A classroom robot for ages 10 to 12 looks round with an ultrasonic module, and this part holds the module on a servo horn and gives the robot its face. The horn is flat, 33 long, with tapping screws of 1.7 at 12 mm either side of the pan axis and its own screw, head 3.2, in the middle; all are driven from above. The module is a 45 x 20 board with M1.6 holes at 41 x 16.6. From its front stand two 16 mm cans, 26 apart and 12 long, a crystal of 9.8 x 3.8 centred 7.2 below the middle, and four solder joints 7.6 above it. Parts on its back reach 3.8 behind its front face. It swings 90 degrees each way, with a circuit board's edge 31 behind the axis. A wall can push on the cans' centre with 13 N. 3,000 a year.

The part is an upright and a foot, so I cut both from one 2 mm acrylic sheet and bend the neck once, hot, round a 2 mm radius. A face costs only cutting length: the upright is 45.6 wide and rises into two ears.

The cans pass through 16.5 holes as eyes. Windows clear the crystal and the solder joints, so the board lies flat behind the face.

The face's front stands 11.5 ahead of the pan axis. The parts on the board's back then stop 4.1 short of the screws' heads, and a driver gets down to them. Swung sideways, the 22.8 half width stays well inside the 31 available.

The cans' centre is 21.8 above the horn. A push of 13 N bends the 20.6 wide neck by about 270 N mm, or 20 MPa, against 70 for acrylic. The foot is 38 x 13 and covers the horn, with a 5 mm hole over its middle screw.

The model, in build123d:

```python
"""Face plate. The origin lies on the pan axis, under the foot."""

from build123d import *

horn_screw_r = 12
face_width, face_thick, face_chin, face_brow = 45.6, 2, -16.8, 13.4
ear_top, ear_root_x, tuft_x, tuft_top, crown_x, crown_top = 19, 15, 10.8, 15, 8.7, 14.4
face_round = 1.5
face_ahead, eye_height, bend_r = 11.5, 21.8, 2
neck_width, foot_width, foot_depth = 20.6, 38, 13
eye_pitch = 26
eye_hole = 16.5
ranger_holes = (41, 16.6)
ranger_hole_d = 1.8
brow_window, brow_window_at = (12, 3.7), 7.8
crystal_at = -7.2
crystal_window = (11, 4.8)

half, t, outer = face_width / 2, face_thick, bend_r + face_thick
upright = Plane((0, t - face_ahead, eye_height), x_dir=(1, 0, 0), z_dir=(0, -1, 0))
with BuildPart() as face:
    with BuildSketch(upright) as outline:
        side = [(neck_width / 2, outer - eye_height), (neck_width / 2, face_chin), (half, face_chin), (half, ear_top), (ear_root_x, face_brow), (tuft_x, face_brow), (tuft_x, tuft_top), (crown_x, crown_top)]
        Polygon(*side, *[(-x, y) for x, y in reversed(side)], align=None)
        fillet([v for v in outline.vertices() if abs(v.X) > half - 0.1], face_round)
        with GridLocations(eye_pitch, 0, 2, 1):
            Circle(eye_hole / 2, mode=Mode.SUBTRACT)
        with GridLocations(*ranger_holes, 2, 2):
            Circle(ranger_hole_d / 2, mode=Mode.SUBTRACT)
        with Locations((0, brow_window_at)):
            Rectangle(*brow_window, mode=Mode.SUBTRACT)
        with Locations((0, crystal_at)):
            SlotOverall(*crystal_window, mode=Mode.SUBTRACT)
    extrude(amount=t)
    with BuildSketch(Plane.YZ), Locations((outer - face_ahead, outer)):  # the bend in the neck
        Circle(outer)
        Circle(bend_r, mode=Mode.SUBTRACT)
        Rectangle(outer, outer, align=Align.MAX, mode=Mode.INTERSECT)
    extrude(amount=neck_width / 2, both=True)
    with BuildSketch():  # the foot
        RectangleRounded(foot_width, foot_depth, face_round)
        Rectangle(neck_width, face_ahead - outer, align=(Align.CENTER, Align.MAX))
        Circle(2.5, mode=Mode.SUBTRACT)  # for the horn's screw
        with GridLocations(2 * horn_screw_r, 0, 2, 1):
            Circle(1, mode=Mode.SUBTRACT)
    extrude(amount=t)

result = face.part
```
